One of the two pins that a tipping cylinder swings on also has to bring in its oil. Distances are from the cylinder's axis, along the pin.

The barrel is 100 mm outside, in weldable steel, with a 32 mm seat whose floor is at 47 and a 22 mm hole through the floor. The chassis bush takes a 45 mm journal and covers 66 to 106. It is open at its outer end, where a hose fitting screws in: G1/2 to ISO 228, sealed by a bonded washer, needing 15 mm of full thread.

The bush loads the pin sideways with 43 kN, centred at 86. Oil is at 180 bar, 270 at proof, and flows at 10 l/min. The joint to the barrel must be oil-tight. The cylinder works outdoors, and we need 1,500 of these pins a year.

I turn this pin from S355 bar, which welds readily to the barrel. A 31.9 mm spigot locates it in the seat, and a bevel from 50.5 to 58 takes the weld, which also seals. Oil can prise only on the spigot's area: 804 mm² × 18 MPa = 14.5 kN.

A 50 mm root ends at 63, short of the bush, and meets the journal in a 1.5 mm radius. There the bending is 43,000 × 23 / 8,900 mm³ = 111 MPa. The journal ends at 109, just past the bush.

The 12 mm bore carries 10 l/min at 1.5 m/s. The thread is 21 deep and its core hole 26, so the thread stays 30 mm from the weld bevel and keeps 12 mm of steel round it. A 30 mm spot face gives the bonded washer a flat seat.

The model, in FreeCAD:

```python
"""Port trunnion."""

import math
import FreeCAD as App
import Part
from FreeCAD import Vector

EDGE = 0.5  # broken edges
FIT = 0.1  # play of a running or slip fit, across the diameter or the width
PIN_D = 45
PIN_END = 109
PIN_EDGE = 1.5
ROOT_D, ROOT_END, ROOT_R = 50, 63, 1.5
SPIGOT_D, SPIGOT_END = 32, 47  # it stands in a seat in the barrel
BEVEL_START, BEVEL_END = 50.5, 58  # the weld fills this bevel down to the spigot
PORT_D = 20.955
PORT_L = 21
SPOT_D, SPOT_L, PORT_MOUTH = 30, 0.5, 22  # bare flat for a bonded washer, and the thread's countersink
PORT_CORE, PORT_CORE_L, OIL_D = 19.1, 26, 12  # the standard's core is 18.63 to 19.17


def make_plain_trunnion():
    pin, root, spigot = PIN_D / 2, ROOT_D / 2, (SPIGOT_D - FIT) / 2
    lower = Part.makePolygon([
        Vector(0, 0, SPIGOT_END),
        Vector(spigot, 0, SPIGOT_END),
        Vector(spigot, 0, BEVEL_START),
        Vector(root, 0, BEVEL_END),
        Vector(root, 0, ROOT_END - EDGE),
        Vector(root - EDGE, 0, ROOT_END),
        Vector(pin + ROOT_R, 0, ROOT_END),
    ])
    mid = ROOT_R * (1 - math.sqrt(0.5))
    fillet = Part.Arc(
        Vector(pin + ROOT_R, 0, ROOT_END),
        Vector(pin + mid, 0, ROOT_END + mid),
        Vector(pin, 0, ROOT_END + ROOT_R),
    ).toShape()
    upper = Part.makePolygon([
        Vector(pin, 0, ROOT_END + ROOT_R),
        Vector(pin, 0, PIN_END - PIN_EDGE),
        Vector(pin - PIN_EDGE, 0, PIN_END),
        Vector(0, 0, PIN_END),
        Vector(0, 0, SPIGOT_END),
    ])
    profile = Part.Face(Part.Wire(lower.Edges + [fillet] + upper.Edges))
    return profile.revolve(Vector(0, 0, 0), Vector(0, 0, 1), 360)


def make_port(point=140):
    """The port and its oil hole, with the drill's point."""
    spot, mouth, thread, core, oil = SPOT_D / 2, PORT_MOUTH / 2, PORT_D / 2, PORT_CORE / 2, OIL_D / 2
    floor = PIN_END - SPOT_L
    core_end = PIN_END - PORT_CORE_L
    outline = Part.makePolygon([
        Vector(0, 0, PIN_END),
        Vector(spot, 0, PIN_END),
        Vector(spot, 0, floor),
        Vector(mouth, 0, floor),
        Vector(thread, 0, floor - (mouth - thread)),
        Vector(thread, 0, PIN_END - PORT_L),
        Vector(core, 0, PIN_END - PORT_L),
        Vector(core, 0, core_end),
        Vector(oil, 0, core_end - (core - oil) / math.tan(math.radians(point / 2))),
        Vector(oil, 0, SPIGOT_END),
        Vector(0, 0, SPIGOT_END),
        Vector(0, 0, PIN_END),
    ])
    return Part.Face(outline).revolve(Vector(0, 0, 0), Vector(0, 0, 1), 360)


result = make_plain_trunnion().cut(make_port())
Part.show(result)
```
